- Holds both hinges of a cabinet door off the side wall, which is 1.5 mm sheet.
- Datum: door face y = 0, floor z = 0, and the wall's inner face.
- Hinge leaves lie flat in a plane 14.5 from the wall, from the door back to y = 66. Each has two M5 screws, at y = 42 and 58; the hinges are at z = 160 and 624, with their pins at y = 8.
- The screws are driven from the leaf's side and reach 8.5 beyond the leaf. Nothing can be held behind them.
- Door: about 5 kg, its centre 208 from the hinge axis. A shove on the open door puts up to 270 N sideways on the lower hinge.
- Room: y from 24 to 100, z from 74 to 742, less two screws 13.5 from the wall: at y = 50 a deck screw comes down to z = 739, and at y = 85 the head of a floor screw stands up to z = 76.3.
- Wiped with alcohol and water; 18 to 28 °C.
- 40 a year.

The door's weight pulls on the upper hinge with only 49 × 208/464 = 22 N, but the shove's 270 N has a lever. It can pull the pin away from the wall, and the leaf then pries about its rear end, 58 behind the pin and 24 and 8 behind the screws. The front screw takes 270 × 58 × 24/(24² + 8²) = 590 N, under a tenth of the 6.4 kN at which a stainless M5 (A2-70) yields. What matters most is a flat, firm face at the right distance, because any give there shows up at the door's far edge.

A channel does this: 3 mm stainless 304, laser-cut and bent, with its legs welded to the wall. Together they close a box, which is far stiffer than the sheet alone. Its height of 14.5 puts the web straight in the hinge plane, without packing.

It is 48 wide, from y = 26 to 74. The flat between the bends runs from 32 to 68, so the leaf's end at 66 still bears on flat metal. Four 6.4 mm holes take pressed-in M5 nuts, and the hollow behind them leaves room for the screw tips.

One post, 656 long, carries both hinges and keeps them in line. It stops 6 mm short of the free height at each end, and 3 mm under the tip of the deck screw.

CAD program (FreeCAD, mm):

```python
"""Hinge post. A channel welded to the right wall; the hinge leaves bear on its web, at x = 0."""

import FreeCAD as App
import Part
from FreeCAD import Vector

SHEET = 1.5
PLINTH_TOP = 72
BODY_X = 226
BODY_TOP = 744
WALL_X = BODY_X - SHEET
HINGE_X, HINGE_Y, HINGE_ZS = 208, 8, (160, 624)
LEAF_FACE = 2
LEAF_HOLES = (34, 50)
HINGE_POST_YS, HINGE_POST_ZS, HINGE_POST_T = (26, 74), (PLINTH_TOP + 8, BODY_TOP - 8), 3
CLINCH = {4: (7.9, 5.4, 2), 5: (8.7, 6.4, 2)}
RIGHT = Vector(1, 0, 0)


def rounded_block(x, ys, zs, length, radius):
    """Block from x towards +x, with its two upright edges at x rounded."""
    block = Part.makeBox(length, ys[1] - ys[0], zs[1] - zs[0], Vector(x, ys[0], zs[0]))
    edges = [e for e in block.Edges if e.BoundBox.ZLength > 1 and abs(e.CenterOfMass.x - x) < 0.01]
    return block.makeFillet(radius, edges)


(front, rear), leg = HINGE_POST_YS, WALL_X - HINGE_X - LEAF_FACE
t = HINGE_POST_T
outer = rounded_block(0, (front, rear), HINGE_POST_ZS, leg, 2 * t)
# The inside runs out past the open side and both ends of the channel
inner = rounded_block(t, (front + t, rear - t), (HINGE_POST_ZS[0] - 1, HINGE_POST_ZS[1] + 1), leg, t)
post = outer.cut(inner)

holes = [
    Part.makeCylinder(CLINCH[5][1] / 2, HINGE_POST_T, Vector(0, HINGE_Y + y, z), RIGHT)
    for z in HINGE_ZS
    for y in LEAF_HOLES
]
post = post.cut(holes)

result = post
Part.show(result)
```
